- Housing of an air-driven rotary table, 6,000 a year. Datum: table axis and base; x runs along the pistons.
- Two pistons run in Ø18 bores, y = ±15, 16 up. Their ends reach x = ±45.1; their seals come in to ±12.2. Air to 1.0 MPa.
- A Ø17.6 pinion meshes with both; its Ø33 flange turns at 31.5.
- Bearings: 12 × 21 × 5, underside at 3; 30 × 42 × 7, underside at 33, clamped from above by a ring with four M4 screws at radius 25.5, 45° to x. The ring's underside is at 37.3.
- End caps: M4 at (±10.5, 33) and (±24, 4), pins Ø3 at (±19.5, 33). Air runs end to end at (±25.5, 28.5). A 2 mm gasket round bores and passages, squeezed to 1.6, seals each end: at +x, the blind end, it lies in the body, at −x in the cap.
- Customer's side: M8 from above or M10 from below at x = ±38; M6 on top at (±38, ±17); Ø17 spigot and 4 mm pin at x = 25 below; Ø4 switches along both sides.

Bores, air passages and switch grooves all run along x, so I extrude the body in 6063-T6, saw it to 95 mm, mill both ends to leave 93 mm with faces fit for the gaskets, and machine the rest. Hard anodising gives the bores a wearing surface.

At 93 mm the ends lie at 46.5, 1.4 beyond the pistons. The Ø4 passages come with the extrusion and keep 5.3 mm of wall to the bores. The switch grooves, 10 and 22 up, keep 5.1.

Both bearing seats open upward, so they can be bored in one setting. Between them a Ø22 gear room cuts a window into each bore that ends at x = ±9.2, 3 mm short of the seals, so the room carries no pressure.

The top is at 37, which leaves the clamp ring 0.3 clear, so it bears on the race. The blind end has a gasket seat 1.6 deep.

The M10 thread lies between the bores and leaves 1.05 mm of wall on each side.

The model, in build123d:

```python
"""Body."""

import math
from build123d import *

BODY_L, BODY_W, BODY_H, BODY_CHAMFER = 93, 65, 37, 1
BAND_W, BAND_DEPTH = 23, 0.4  # shallow band along the top, depth
SWITCH_ZS, SWITCH_Y = (10, 22), 30
SWITCH_D, SWITCH_MOUTH, SWITCH_LIP = 4.2, 3, 1.2  # grooves for round 4 mm cylinder switches
FLUTES, FLUTE_DEPTH, FLUTE_SLOPE = ((13, 19), (25, 33.5)), 2.5, 1.2  # reliefs in the sides, from and to in height
PROFILE_R, LIP_R = 0.8, 0.25
BORE_D, BORE_Y, BORE_Z = 18, 15, 16
BORE_LEAD, BORE_LEAD_ANGLE = 0.7, 30
PORT_Y, PORT_Z = 25.5, 28.5  # air passages
PASSAGE_D = 4  # extruded with the body
MOUNT_X, MOUNT_D, MOUNT_CBORE_D, MOUNT_CBORE_DEPTH = 38, 8.6, 14, 8.5
MOUNT_THREAD, MOUNT_THREAD_DEPTH = 10, 15  # M10 from below
TOP_THREAD_Y, TOP_THREAD_DEPTH, TOP_DRILL_DEPTH = 17, 8, 9.7
BASE_RECESS_D = 17  # H9, for a locating spigot
BASE_SLOT_X = 24  # H9 slot, for the 4 mm pin that clocks the body on the machine
TIMING_R, TIMING_D = 23.5, 1.5  # a dimple under the retainer, to which the pinion's pin points at mid-stroke
GEAR_ROOM_D, FLANGE_ROOM_D, FLANGE_ROOM_Z = 22, 38.5, 30.5
EDGE, LEAD = 0.3, 0.5  # broken edges and lead-ins
TAP_DRILL = {4: 3.3, 5: 4.2, 6: 5}
DRILL_POINT = 140
M4 = 4
M6 = 6
PIN_D = 3
PIN_TIGHT = 2.98
PIN_DRILL, PIN_REAM_DEPTH, PIN_DRILL_DEPTH = 2.8, 3.4, 4
LOWER_OD = 21
LOWER_W = 5
LOWER_Z = 3
UPPER_OD = 42
UPPER_Z = 33
LOWER_TIGHT = 0.02
MID_TURN = 270
RING_SCREW_R = 25.5
RING_THREAD_DEPTH, RING_DRILL_DEPTH = 7.5, 9.5
SLOT_W = 4
SLOT_DEPTH = 4.5
SLOT_RUN = 2
TOP_SCREW, LOW_SCREW, CAP_PIN = (10.5, 33), (24, 4), (19.5, 33)
CAP_THREAD_DEPTH = 10.5
CAP_DRILL_DEPTH = 12.5
GASKET_FITTED = 1.6
GASKET_WEB = 1.8
TIE_W = 3.2
GASKET_BORE_D = 18.8
CHANNEL_W = 3.4
BLEND_R = 1
MILLED_SEAT_PLAY = 0.1
TIE_SEAT_W = 4.4
LINK_END = 7.5
END_X, SIDE_Y = BODY_L / 2, BODY_W / 2
SIDES = (1, -1)
BOTTOM = (Align.CENTER, Align.CENTER, Align.MIN)
TOP = (Align.CENTER, Align.CENTER, Align.MAX)


def pair(x, y):
    return [(side * x, y) for side in SIDES]


def circle_of(radius, count, start=0):
    turns = [math.radians(start + 360 * k / count) for k in range(count)]
    return [(radius * math.cos(turn), radius * math.sin(turn)) for turn in turns]


BORES = pair(BORE_Y, BORE_Z)
PORTS = pair(PORT_Y, PORT_Z)
CAP_SCREWS, CAP_PINS = pair(*TOP_SCREW) + pair(*LOW_SCREW), pair(*CAP_PIN)
MOUNTS = pair(MOUNT_X, 0)
TOP_THREADS = pair(MOUNT_X, TOP_THREAD_Y) + pair(MOUNT_X, -TOP_THREAD_Y)
RING_SCREWS = circle_of(RING_SCREW_R, 4, 45)
TIMING_MARK = circle_of(TIMING_R, 1, MID_TURN)
BLIND_END = Plane((END_X, 0, 0), x_dir=(0, 1, 0), z_dir=(1, 0, 0))
STOP_END = Plane((-END_X, 0, 0), x_dir=(0, -1, 0), z_dir=(-1, 0, 0))


def toward_bore(side, height):
    """The point at that height on the line from a port through the middle of its bore."""
    return side * (BORE_Y + (PORT_Y - BORE_Y) * (height - BORE_Z) / (PORT_Z - BORE_Z)), height


LINKS = [[(side * PORT_Y, PORT_Z), toward_bore(side, BORE_Z + LINK_END * math.sin(math.atan2(PORT_Z - BORE_Z, PORT_Y - BORE_Y)))] for side in SIDES]


def half_section(points, plane=Plane.XZ):
    """The section of a turned piece, to be revolved."""
    with BuildSketch(plane) as section:
        with BuildLine():
            Polyline(*points, close=True)
        make_face()
    return section.sketch


def drilled(d, depth, drill_d, drill_depth, sink_d):
    """A blind tapped or reamed hole under z = 0: countersink, finished length, the rest of the drilling and its point."""
    point = drill_d / 2 / math.tan(math.radians(DRILL_POINT / 2))
    with BuildPart() as hole:
        revolve(half_section([(0, 0), (sink_d / 2, 0), (d / 2, (d - sink_d) / 2), (d / 2, -depth), (drill_d / 2, -depth),
                              (drill_d / 2, -drill_depth), (0, -drill_depth - point)]), Axis.Z)
    return hole.part


def tapped(d, depth, drill_depth):
    return drilled(d, depth, TAP_DRILL[d], drill_depth, d + 2 * EDGE)


def pin_hole(d):
    return drilled(d, PIN_REAM_DEPTH, PIN_DRILL, PIN_DRILL_DEPTH, PIN_D + 2 * EDGE)


def channels(ways, width):
    """Strips of one width with round ends, along each list of points."""
    with BuildSketch() as strips:
        for way in ways:
            for a, b in zip(way, way[1:]):
                SlotCenterPoint(((a[0] + b[0]) / 2, (a[1] + b[1]) / 2), b, width)
    return strips.sketch


def body_profile():
    """The outside of the extrusion: x across the body, y up."""
    with BuildSketch() as profile:
        Rectangle(BODY_W, BODY_H, align=(Align.CENTER, Align.MIN))
        chamfer(profile.vertices(), BODY_CHAMFER)
        with Locations(Location((0, BODY_H), 180)):
            Trapezoid(BAND_W + 2 * BAND_DEPTH, BAND_DEPTH, 45, align=(Align.CENTER, Align.MIN), mode=Mode.SUBTRACT)
        for low, high in FLUTES:
            with Locations(*[Location((side * SIDE_Y, (low + high) / 2), side * 90) for side in SIDES]):
                Trapezoid(high - low, FLUTE_DEPTH, math.degrees(math.atan2(FLUTE_DEPTH, FLUTE_SLOPE)), align=(Align.CENTER, Align.MIN), mode=Mode.SUBTRACT)
        fillet(profile.vertices().filter_by(lambda v: abs(v.X) > BAND_W), PROFILE_R)
        with Locations(*[Location((side * SWITCH_Y, z), 90 - side * 90) for side in SIDES for z in SWITCH_ZS]):
            Circle(SWITCH_D / 2, mode=Mode.SUBTRACT)
            Rectangle(SIDE_Y - SWITCH_LIP - SWITCH_Y, SWITCH_D, align=(Align.MIN, Align.CENTER), mode=Mode.SUBTRACT)
            Rectangle(SWITCH_D, SWITCH_MOUTH, align=(Align.MIN, Align.CENTER), mode=Mode.SUBTRACT)
        fillet(profile.vertices().filter_by(lambda v: abs(v.X) > SWITCH_Y + LIP_R and any(abs(v.Y - z) < SWITCH_D / 2 + LIP_R for z in SWITCH_ZS)), LIP_R)
    return profile.sketch


def blended(sketch, radius=BLEND_R):
    """The sketch with its inside corners rounded."""
    with BuildSketch() as smooth:
        add(sketch)
        offset(amount=radius)
        offset(amount=-radius)
    return smooth.sketch


def gasket_outline(grow=0.0, tie=TIE_W, filled=False):
    """Two tied rings round the bores, each with an ear round its passage; filled, the tie is as wide as the rings."""
    ring_d, ear_d = GASKET_BORE_D + 2 * (GASKET_WEB + grow), CHANNEL_W + 2 * (GASKET_WEB + grow)
    with BuildSketch() as outline:
        add(channels(LINKS, ear_d))
        add(channels([BORES], ring_d if filled else tie + 2 * grow))
        with Locations(*BORES):
            Circle(ring_d / 2)
    return blended(outline.sketch, 2 * BLEND_R - grow) if grow < BLEND_R else outline.sketch


def milled_seat():
    return gasket_outline(MILLED_SEAT_PLAY, TIE_SEAT_W - 2 * MILLED_SEAT_PLAY)


top = Plane.XY.offset(BODY_H)
lead = BORE_LEAD * math.tan(math.radians(BORE_LEAD_ANGLE))
lower_r, lower_top = (LOWER_OD - LOWER_TIGHT) / 2, LOWER_Z + LOWER_W
with BuildPart() as body:
    extrude(Plane.YZ * body_profile(), END_X, dir=(1, 0, 0), both=True)
    # Piston bores and air passages
    with BuildSketch(Plane.YZ):
        with Locations(*BORES):
            Circle(BORE_D / 2)
        with Locations(*PORTS):
            Circle(PASSAGE_D / 2)
    extrude(amount=END_X, both=True, mode=Mode.SUBTRACT)
    # Base recess, bearing seats and gear room
    revolve(half_section([
        (0, 0), (BASE_RECESS_D / 2 + EDGE, 0), (BASE_RECESS_D / 2, EDGE), (BASE_RECESS_D / 2, LOWER_Z), (lower_r, LOWER_Z),
        (lower_r, lower_top - LEAD), (GEAR_ROOM_D / 2, lower_top), (GEAR_ROOM_D / 2, FLANGE_ROOM_Z), (FLANGE_ROOM_D / 2, FLANGE_ROOM_Z),
        (FLANGE_ROOM_D / 2, UPPER_Z), (UPPER_OD / 2, UPPER_Z), (UPPER_OD / 2, BODY_H - EDGE), (UPPER_OD / 2 + EDGE, BODY_H), (0, BODY_H)]), Axis.Z, mode=Mode.SUBTRACT)
    # Mounting holes, and the threads on top
    with Locations(top):
        with Locations(*MOUNTS):
            CounterBoreHole(MOUNT_D / 2, MOUNT_CBORE_D / 2, MOUNT_CBORE_DEPTH)
            with Locations((0, 0, -BAND_DEPTH)):
                Cone(MOUNT_CBORE_D / 2, MOUNT_CBORE_D / 2 + EDGE, EDGE, align=TOP, mode=Mode.SUBTRACT)
        with Locations(*TOP_THREADS):
            add(tapped(M6, TOP_THREAD_DEPTH, TOP_DRILL_DEPTH), mode=Mode.SUBTRACT)
        with Locations(*RING_SCREWS):
            add(tapped(M4, RING_THREAD_DEPTH, RING_DRILL_DEPTH), mode=Mode.SUBTRACT)
        with Locations(*TIMING_MARK):
            Cone(0, TIMING_D / 2, TIMING_D / 2, align=TOP, mode=Mode.SUBTRACT)
    with Locations(*MOUNTS):
        Cylinder(MOUNT_THREAD / 2, MOUNT_THREAD_DEPTH, align=BOTTOM, mode=Mode.SUBTRACT)
        Cone(MOUNT_THREAD / 2 + EDGE, MOUNT_THREAD / 2, EDGE, align=BOTTOM, mode=Mode.SUBTRACT)
    # Locating slot in the base
    with BuildSketch():
        with Locations((BASE_SLOT_X + SLOT_RUN / 2, 0)):
            SlotCenterToCenter(SLOT_RUN, SLOT_W)
    extrude(amount=SLOT_DEPTH, mode=Mode.SUBTRACT)
    # Gasket seat in the blind end, and lead-ins for the piston seals
    extrude(BLIND_END * milled_seat(), GASKET_FITTED, dir=(-1, 0, 0), mode=Mode.SUBTRACT)
    with Locations(BLIND_END.offset(-GASKET_FITTED), STOP_END):
        with Locations(*BORES):
            Cone(BORE_D / 2, BORE_D / 2 + lead, BORE_LEAD, align=TOP, mode=Mode.SUBTRACT)
    # Cap threads and pin holes
    with Locations(BLIND_END, STOP_END):
        with Locations(*CAP_SCREWS):
            add(tapped(M4, CAP_THREAD_DEPTH, CAP_DRILL_DEPTH), mode=Mode.SUBTRACT)
        with Locations(*CAP_PINS):
            add(pin_hole(PIN_TIGHT), mode=Mode.SUBTRACT)

result = body.part
```
